We need the base frame of an indoor serving robot that weighs 900 N loaded, 3,000 a year. Positions in mm are from the floor midway between the driven wheels (x left, y rear, z up). Its top face at z 104 takes wheel-pivot brackets at (±150, -120), true to 0.15° in toe, shock-absorber towers at (±115, 107), deck posts at (±90, -92) and (±205, 112), a lidar bracket at (±44, -184) and a camera bracket at (±15, -251). Castor plates with M6 on 48 × 48 bolt under z 100 at (±125, 190).

Four circuit boards sit at z 118, and a 126 × 176 × 100 battery stands centrally at z 34. A brake resistor lies on the top face, held by M3 screws at (-121.85, 224.8) and (-82.15, 246.2). Cables pass the floor in 32 mm grommet holes at (±90, -52) and (0, -146). A rear panel at y 256, screwed at z 91 and 165, takes a 40 N push. Drive units drop in from above at x 135 to 229, y -88 to 128, and front castors swivel at (±86, -186). Covers attach all round, inside a 500 × 535 oval.

A deep battery well, many screw heights and 3,000 a year point to a die casting in A380; in sheet, the well and stand-offs would all be welded on. The floor is 4 mm thick with a rim turned down to z 82, and the well hangs from it with 4 mm walls and 0.5 mm of room round the battery's foot.

Ribs 16 mm deep run under the wheel pivots, where the load enters; elsewhere 10 mm ribs do. Each pivot bracket gets two 4.98 mm holes for pressed 5 mm dowels, 38 mm apart. With 0.1 mm of play in the bracket, that is 0.1 / 38, or 0.15°. All four are reamed in one jig, since cast holes would not hold this.

Bosses 5 mm deep under the floor give the brackets' M6 threads 9 mm. Two gusseted buttresses rise to z 175 and back the rear panel's upper screws against the push. Hollow stand-offs reach up to the front cover.

CAD program (CadQuery, mm):

```python
"""Chassis."""

import math
import cadquery as cq

DRAFT = math.tan(math.radians(1))
WELL_D = 14.5
WELL_WALL = 2.5
TAP_DRILL = {3: 2.5, 4: 3.3, 5: 4.2, 6: 5}
CLEAR = {3: 3.4, 4: 4.5, 5: 5.5, 6: 6.6}
BASE_HALF_W, BASE_HALF_L = 255, 272
BASE_FRONT_CORNER = (52, 70, 190)  # centre and radius
BASE_REAR_CORNER = (95, 115, 150)
CHASSIS_Z, CHASSIS_T, CHASSIS_RIM_Z, CHASSIS_INSET, CHASSIS_HALF_W, CHASSIS_REAR_Y = 104, 4, 82, 9, 240, 256
CHASSIS_UNDER = CHASSIS_Z - CHASSIS_T
BATTERY = (126, 176, 100)
BATTERY_Z = 34
ROCKER_X = 150
PIVOT = (-120, 140)
TOWER_EYE = (107, 180)
CLEVIS_PITCH = 20
DOWEL_D = 5
DOWEL_PITCH = 38
DOWEL_SEAT_D = DOWEL_D - 0.02  # P7: the dowels are pressed into the chassis, whose holes are open below
TOWER_X = 135
TOWER_SCREW_X = 115
TOWER_PITCH = 15
REAR_CASTOR = (125, 190)
CASTOR_HOLES = (48, 48)
POSTS = [(90, -92), (205, 112)]
LEAD_HOLE, STRIP_HOLE, LEAD_HOLE_D = (90, -52), (0, -146), 32  # the motor's plugs pass its grommet
RESISTOR_AT = (-102, 235.5)
RESISTOR_HOLES = (39.7, 21.4)
FRONT_SEATS, FRONT_SEAT_Z = [(196, -128), (88, -236)], 141  # hollow stand-offs of the chassis, under blind bosses of the front shell
REAR_LEGS = [(217, 142), (184, 192)]
COVER_SCREWS, RIM_SCREW_Z = (-35, 55), 91
PANEL_SCREW_X = 66
PANEL_SCREW_RISE = 74
LIDAR_AT = (0, -198, 131)
LIDAR_FOOT_X = 44
NOSE_CAMERA_Y = -253
CAMERA_PITCH = 30
BOARD_Z = 118
POWER_AT = (-58, 172)
POWER_HOLES = (140, 86)
MOTION_AT = (80, 172)
MOTION_HOLES = (80, 70)
DRIVER_AT = (106, 30)
DRIVER_HOLES = (46, 110)
SIDES = (-1, 1)
UP = (0, 0, 1)
DOWN = (0, 0, -1)
FAR = 2000


def both_sides(points):
    return [(s * x, y) for x, y in points for s in SIDES]


def oblong(w, h, r, x=0, y=0):
    return [(x - w / 2, y - h / 2, r), (x + w / 2, y - h / 2, r), (x + w / 2, y + h / 2, r), (x - w / 2, y + h / 2, r)]


def outline(corners, inset=0):
    """The wire through counter-clockwise corners, with its edges moved in by inset (one number, or one an edge)."""
    n, edges, ends = len(corners), [], []
    insets = inset if isinstance(inset, tuple) else (inset,) * n
    points = [cq.Vector(c[0], c[1], 0) for c in corners]
    for k, p in enumerate(points):
        a, b = (p - points[k - 1]).normalized(), (points[(k + 1) % n] - p).normalized()
        turn = math.atan2(a.cross(b).z, a.dot(b))
        p = p + (b * insets[k - 1] - a * insets[k]) * (1 / math.sin(turn))
        r = corners[k][2] and max(corners[k][2] - math.copysign(1, turn) * min(insets[k - 1], insets[k], key=abs), 0.3 * corners[k][2])
        reach = r * math.tan(abs(turn) / 2)
        middle = p
        if r:
            middle = p + (b - a).normalized() * (r / math.cos(turn / 2) - r)
        ends.append((p - a * reach, middle, p + b * reach))
    for k, (start, mid, end) in enumerate(ends):
        if corners[k][2]:
            edges.append(cq.Edge.makeThreePointArc(start, mid, end))
        edges.append(cq.Edge.makeLine(end, ends[(k + 1) % n][0]))
    return cq.Wire.assembleEdges(edges)


def base_plan(inset=0):
    """The base's oval of ten tangent arcs."""
    edges = []
    for way, (cx, cy, r) in ((-1, BASE_FRONT_CORNER), (1, BASE_REAR_CORNER)):
        a, b, r, centre = BASE_HALF_W - inset, BASE_HALF_L - inset, r - inset, cq.Vector(cx, cy, 0)
        side_r = (cy**2 + (a - cx) ** 2 - r**2) / (2 * (a - cx - r))
        end_r = (cx**2 + (b - cy) ** 2 - r**2) / (2 * (b - cy - r))
        side_centre, end_centre = cq.Vector(a - side_r, 0, 0), cq.Vector(0, b - end_r, 0)
        u, v = (centre - side_centre).normalized(), (centre - end_centre).normalized()
        half = [
            cq.Vector(a, 0, 0),
            side_centre + (u + cq.Vector(1, 0, 0)).normalized() * side_r,
            centre + u * r,
            centre + (u + v).normalized() * r,
            centre + v * r,
        ]
        points = [p * way for p in (*half, cq.Vector(0, b, 0), *(cq.Vector(-p.x, p.y, 0) for p in half[::-1]))]
        edges += [cq.Edge.makeThreePointArc(*points[k : k + 3]) for k in range(0, 10, 2)]
    return cq.Wire.assembleEdges(edges)


def walled(levels, t, past=1):
    """The levels of the room inside a wall t; it runs on past the open end."""
    (z0, i0), (z1, i1) = levels
    way, slope = math.copysign(1, z1 - z0), (i1 - i0) / abs(z1 - z0)
    side = t * math.hypot(1, slope)
    return [(z0 - way * past, i0 - slope * past + side), (z1 - way * t, i1 - slope * t + side)]


def body(plan, levels):
    """A drafted solid through levels (z, inset), from its open to its closed end."""
    wires = [(plan(i) if callable(plan) else outline(plan, i)).moved(cq.Location(cq.Vector(0, 0, z))) for z, i in levels]
    return cq.Workplane(obj=cq.Solid.makeLoft(wires, True))


def placed(tool, points, z):
    """Copies of a solid at points of the level z."""
    return cq.Workplane("XY", origin=(0, 0, z)).pushPoints(points).eachpoint(lambda at: tool.moved(at), True)


def rods(points, z, way, d, length, taper=0):
    """Pins from the level z along way; taper is their draft in degrees."""
    origin, way = cq.Vector(0, 0, 0), cq.Vector(*way)
    if taper:
        pin = cq.Solid.makeCone(d / 2, d / 2 + length * taper * DRAFT, length, origin, way)
    else:
        pin = cq.Solid.makeCylinder(d / 2, length, origin, way)
    return placed(pin, points, z)


def grid(at, pitch):
    return [(at[0] + i * pitch[0] / 2, at[1] + j * pitch[1] / 2) for i in SIDES for j in SIDES]


# the plane of the dock panel, which looks to the rear and leans with the rim
DOCK = cq.Plane(
    origin=(0, CHASSIS_REAR_Y - (RIM_SCREW_Z - CHASSIS_RIM_Z) * 1.5 * DRAFT, RIM_SCREW_Z),
    xDir=(-1, 0, 0),
    normal=(0, math.cos(math.radians(1.5)), math.sin(math.radians(1.5))),
)
INWARD = DOCK.zDir * -1

CASTOR_BOLTS = both_sides(grid(REAR_CASTOR, CASTOR_HOLES))
RESISTOR_SCREWS = grid(RESISTOR_AT, RESISTOR_HOLES)[::3]
LEAD_HOLES = [*both_sides([LEAD_HOLE]), STRIP_HOLE]
CLEVIS_BOLTS = both_sides([(ROCKER_X, PIVOT[0] + k * CLEVIS_PITCH / 2) for k in SIDES])
DOWELS = both_sides([(ROCKER_X, PIVOT[0] + k * DOWEL_PITCH / 2) for k in SIDES])
TOWER_BOLTS = both_sides([(TOWER_SCREW_X, TOWER_EYE[0] + k * TOWER_PITCH / 2) for k in SIDES])
BOARD_SCREWS = [*grid(POWER_AT, POWER_HOLES), *grid(MOTION_AT, MOTION_HOLES), *(p for at in both_sides([DRIVER_AT]) for p in grid(at, DRIVER_HOLES))]
LIDAR_FEET = both_sides([(LIDAR_FOOT_X, LIDAR_AT[1] + 14)])
NOSE_BACK_Y = NOSE_CAMERA_Y + 14
NOSE_FEET = both_sides([(CAMERA_PITCH / 2, NOSE_BACK_Y - 12)])
RIM_PADS = [
    *((cq.Vector(s * CHASSIS_HALF_W, y, RIM_SCREW_Z), cq.Vector(-s, 0, 0)) for s in SIDES for y in COVER_SCREWS),
    *((DOCK.toWorldCoords((s * PANEL_SCREW_X, 0, 0)), INWARD) for s in SIDES),
]
UPPER_BOSSES = [(CASTOR_BOLTS, 6, CHASSIS_Z + 6), (BOARD_SCREWS, 3, BOARD_Z)]  # places, thread, top
LOWER_BOSSES = [(CLEVIS_BOLTS + TOWER_BOLTS, 6), (LIDAR_FEET + NOSE_FEET, 4), (RESISTOR_SCREWS, 3)]
LOWER_BOSS_H = 5
SIDE_TAPS = [
    *((DOCK.toWorldCoords((s * PANEL_SCREW_X, PANEL_SCREW_RISE, 0)), INWARD, 8) for s in SIDES),
    *((at, way, 9) for at, way in RIM_PADS),
]  # M4: place, way, thread


def chassis_skin(t=0):
    lean = (CHASSIS_Z - CHASSIS_RIM_Z) * 1.5 * DRAFT
    oval = [(CHASSIS_RIM_Z, CHASSIS_INSET), (CHASSIS_Z, CHASSIS_INSET + lean)]
    sides = [(CHASSIS_RIM_Z, 0), (CHASSIS_Z, lean)]
    if t:
        oval, sides = walled(oval, t), walled(sides, t)
    return body(base_plan, oval).intersect(body(oblong(2 * CHASSIS_HALF_W, 600, 0, y=CHASSIS_REAR_Y - 300), sides))


def battery_well(t=0):
    """The room for the battery, or with t the well's outside."""
    levels = [(CHASSIS_Z + 1 - t, -1.7), (BATTERY_Z, 0)]
    if t:
        levels = walled(levels, -t)
    return body(oblong(BATTERY[0] + 1, BATTERY[1] + 1, 6), levels).faces("<Z").edges().fillet(1 + t)


def buttress(side):
    """A post and its gusset behind the dock panel."""
    x, foot, top = side * PANEL_SCREW_X, CHASSIS_Z - 1, RIM_SCREW_Z + PANEL_SCREW_RISE + 10
    behind = cq.Workplane(DOCK).rect(FAR, FAR).extrude(-FAR)
    post = body(oblong(11, 14, 1.5, x, CHASSIS_REAR_Y - 3.5), [(foot, 0), (top, 1.2)]).intersect(behind)
    return post.union(body(oblong(5, 26, 1, x, CHASSIS_REAR_Y - 18), [(foot, 0), (top - 22, (19, 0.9, 0, 0.9))]))


def wheel_bays():
    """Each drive unit is lowered through these: wheel, rocker and shock absorber through one, its castor arm into the other."""
    drive = [(TOWER_X, -54, 4), (167, -54, 3), (167, -88, 3), (229, -88, 6), (229, 88, 6), (167, 88, 4), (167, 128, 6), (TOWER_X, 128, 6)]
    castor = [(53, -223, 8), (120, -223, 8), (164, -203, 6), (164, -150, 6), (53, -150, 8)]
    left = [body(bay, [(CHASSIS_UNDER - 1, 0.2), (CHASSIS_Z + 1, -0.1)]) for bay in (drive, castor)]
    return [*left, *(bay.mirror("YZ") for bay in left)]


chassis = chassis_skin().cut(chassis_skin(CHASSIS_T))

ribs = [oblong(2 * 233, 4, 0, y=132), *(oblong(4, l, 0, x, y) for x in (-30, 30) for l, y in ((166, -176), (162, 172)))]
deep_ribs = [oblong(2 * 140, 4, 0, y=-102), oblong(2 * 184, 5, 0, y=PIVOT[0]), *(oblong(5, 74, 0, s * 139, -107) for s in SIDES)]  # they carry the rockers' pivots
for rib in ribs:
    chassis = chassis.union(body(rib, [(CHASSIS_UNDER + 1, 0), (CHASSIS_UNDER - 10, 0.6)]))
for rib in deep_ribs:
    chassis = chassis.union(body(rib, [(CHASSIS_UNDER + 1, 0), (CHASSIS_UNDER - 16, 0.8)]))

chassis = chassis.union(battery_well(CHASSIS_T))
for s in SIDES:
    chassis = chassis.union(buttress(s))

# hollow stand-offs
seats, seat_h = both_sides(FRONT_SEATS), FRONT_SEAT_Z - CHASSIS_UNDER
chassis = (
    chassis.union(rods(seats, FRONT_SEAT_Z, DOWN, WELL_D, seat_h - 1, 1.5))
    .cut(rods(seats, FRONT_SEAT_Z - WELL_WALL, DOWN, WELL_D - 2 * WELL_WALL, seat_h, 1.5))
    .cut(rods(seats, FRONT_SEAT_Z, DOWN, 5.2, WELL_WALL + 1, 4))
)

# bosses
for places, size, top in UPPER_BOSSES:
    chassis = chassis.union(rods(places, top, DOWN, 2 * size, top - CHASSIS_Z + 1, 1.5))
for places, size in LOWER_BOSSES:
    chassis = chassis.union(rods(places, CHASSIS_UNDER - LOWER_BOSS_H, UP, 2 * size, LOWER_BOSS_H + 1, 2))
chassis = chassis.union(rods(DOWELS, CHASSIS_UNDER - LOWER_BOSS_H, UP, 2 * DOWEL_D, LOWER_BOSS_H + 1, 2))
for at, way in RIM_PADS:
    middle = at + way * 5
    w, h = (6, 12) if abs(way.x) > 0.5 else (12, 6)
    chassis = chassis.union(body(oblong(w, h, 1.5, middle.x, middle.y), [(RIM_SCREW_Z - 6, 0), (CHASSIS_UNDER + 1, -0.7)]))

# openings
chassis = chassis.cut(battery_well())
for bay in wheel_bays():
    chassis = chassis.cut(bay)
for places, d in ((both_sides(POSTS), CLEAR[6]), (both_sides(REAR_LEGS), CLEAR[5]), (LEAD_HOLES, LEAD_HOLE_D)):
    chassis = chassis.cut(rods(places, CHASSIS_UNDER - 0.1, UP, d, CHASSIS_T + 1, 3))

# tapped holes
for places, size, top in UPPER_BOSSES[:1]:
    chassis = chassis.cut(rods(places, top + 1, DOWN, size, top - CHASSIS_UNDER + 2))
for places, size in LOWER_BOSSES:
    chassis = chassis.cut(rods(places, CHASSIS_Z + 1, DOWN, size, CHASSIS_T + LOWER_BOSS_H + 2))
r = TAP_DRILL[3] / 2
board_tap = (
    cq.Workplane("XZ")
    .polyline([(0, 0), (3 / 2, 0), (3 / 2, -8), (r, -8), (r, -10), (0, -10 - 0.6 * r)])
    .close()
    .revolve(360, (0, 0, 0), (0, 1, 0))
)
chassis = chassis.cut(placed(board_tap.val(), BOARD_SCREWS, BOARD_Z))
for at, way, thread in SIDE_TAPS:
    chassis = chassis.cut(cq.Workplane(obj=cq.Solid.makeCylinder(4 / 2, thread + 2, at - way, way)))

chassis = chassis.cut(rods(DOWELS, CHASSIS_Z, DOWN, DOWEL_SEAT_D, CHASSIS_T + LOWER_BOSS_H))  # all four reamed in one jig

result = chassis
```
